Job: hold a moulded handle arch 70 mm above an instrument's top face, and fill the open inner side of its leg. Origin on the top face, midway between the handle's two legs. An M4 bolt comes up at x 56 mm and pulls the arch's boss, 11 mm across, down onto the post. The leg is a 3 mm shell whose edge runs from x 61.5 at the foot to 54.8 at 70 mm up; its outside is 36 mm deep at the foot and 28.8 at the top. Post and leg should meet flush and stay in line. The hand's opening ends at about x 47, so that side is touched. The post bears the bolt's clamping force; a 280 N lift, shared by two legs, relieves it. Outdoors, -20 to +50 °C. Each handle takes one left and one right: 5,000 a year.

The post is a strut with a visible face. PA6-GF30 holds the clamping force with less creep than an unfilled plastic, and at this volume it is moulded. Front and back are symmetrical, so one mould serves both legs: the second post is just turned half round.

It is a hollow box, open at the foot for the core, with 2.2 mm walls at nose, tongue and joint. Its closed top is about 3 mm thick, has a 4.5 mm hole for the bolt and carries the arch's boss. The side toward the hand is a faceted nose with rounded edges. Behind the joint the section steps in to a tongue that lies inside the leg's 3 mm shell with 0.4 mm to spare, so the two can't slip out of line. The tongue reaches about 10 mm into the leg at the foot and 6.5 at the top.

Beside the joint the core reaches out to 2.2 mm from the face and from the step. A core that ran straight past would leave walls of 5.5 mm there, two and a half times as thick as the rest, and they would sink and leave voids just where the visible face must meet the leg flush. From about 45 mm above the foot the strip is too narrow for that, yet would still be some 5 mm thick: there the core goes on as a ridge, 2.2 mm from the nose's facet and from the step, that shrinks toward the top. Up to 4.4 mm stays behind the face at the very top, and the first mouldings must show whether the face sinks there.

The part in FreeCAD (millimetres):

```python
"""Handle post. The instrument's top face, on which it stands, is at z = 273 here (YOKE_TOP), not at 0."""

import math
import FreeCAD as App
import Part
from FreeCAD import Vector

CLEAR = {1.6: 1.8, 2: 2.4, 2.5: 2.9, 3: 3.4, 4: 4.5, 6: 6.6}


def slope(degrees):
    return math.tan(math.radians(degrees))


YOKE_TOP = 273
ARCH_ROWS = [(YOKE_TOP, 70, 81.5, 18), (320, 65, 75.2, 15.6), (345, 59.5, 69, 14.3), (370, 52, 57.5, 13)]
HANDLE_WALL = 3
SEAM_FOOT, SEAM_KNEE = 61.5, (53.8, 353.5)
OPENING_X = 47
POST_TOP = 343
BOLT_X = 56
RIDGE_Z, RIDGE_WIDE = YOKE_TOP + 45, 0.4  # from this height up, the core beside the joint is a ridge, so wide at its crest


def turn_at(points, k):
    a, b, c = (Vector(*points[(k + step) % len(points)][:2]) for step in (-1, 0, 1))
    return (b - a).normalize(), (c - b).normalize()


def outline(points, z):
    """A wire at height z through corners (x, y) or (x, y, radius), given counterclockwise."""
    corners = []
    for k, (x, y, *radius) in enumerate(points):
        at, (into, out) = Vector(x, y, z), turn_at(points, k)
        if radius:
            half = into.getAngle(out) / 2
            reach, bulge = radius[0] * math.tan(half), radius[0] / math.cos(half) - radius[0]
            corners.append((at - into * reach, at + (out - into).normalize() * bulge, at + out * reach))
        else:
            corners.append((at,))
    edges = []
    for corner, following in zip(corners, corners[1:] + corners[:1]):
        if len(corner) == 3:
            edges.append(Part.Arc(*corner).toShape())
        edges.append(Part.makeLine(corner[-1], following[0]))
    return Part.Wire(edges)


def blend(*levels):
    """A ruled loft through (height, outline) levels."""
    return Part.makeLoft([outline(points, z) for z, points in levels], True, True)


SEAM = [(SEAM_FOOT + 0.3, YOKE_TOP - 3), SEAM_KNEE]


def seam_x(z):
    return SEAM[0][0] + (SEAM_KNEE[0] - SEAM[0][0]) * (z - SEAM[0][1]) / (SEAM_KNEE[1] - SEAM[0][1])


def half_depth(z):
    return ARCH_ROWS[0][3] + (ARCH_ROWS[-1][3] - ARCH_ROWS[0][3]) * (z - YOKE_TOP) / (ARCH_ROWS[-1][0] - YOKE_TOP)


def post_section(z, wall=0):
    """A faceted nose toward the opening, and a tongue that lies inside the arch."""
    seam, half, nose = seam_x(z) - 0.1, half_depth(z) - 0.1, OPENING_X + (POST_TOP - z) * slope(-0.5) + 0.3
    tongue, end = half - HANDLE_WALL - 0.3, seam + 6.5 + (POST_TOP - z) / 20
    side = [(nose, half / 2, 6), (nose + 3.8 + (seam - nose) / 4, half, 3), (seam, half), (seam, tongue), (end, tongue - 4, 3)]
    if wall:
        # beside the joint the core keeps a wall's thickness from the face, the nose's facet and the step
        x, y, step, steep = nose + wall, half / 2 - 0.4 * wall, seam - wall, half / 2 / (side[1][0] - nose)
        crest = min(half - wall, y + (step - RIDGE_WIDE - x) * steep)
        side = [(x, y, 2), (x + (crest - y) / steep, crest, 0.2), (step, crest, 0.2), (step, tongue - wall), (seam, tongue - wall, 2), (end - wall, tongue - 4 - 0.6 * wall, 1)]
    return [*((x, -y, *r) for x, y, *r in side), *reversed(side)]


def post_form(wall=0):
    return blend(*((z, post_section(z, wall)) for z in (YOKE_TOP, *([RIDGE_Z] if wall else []), POST_TOP - 1.4 * wall)))


post = post_form().cut(post_form(2.2))
post = post.cut(Part.makeCylinder(CLEAR[4] / 2, 5, Vector(BOLT_X, 0, POST_TOP - 5)))

result = post
Part.show(result)
```
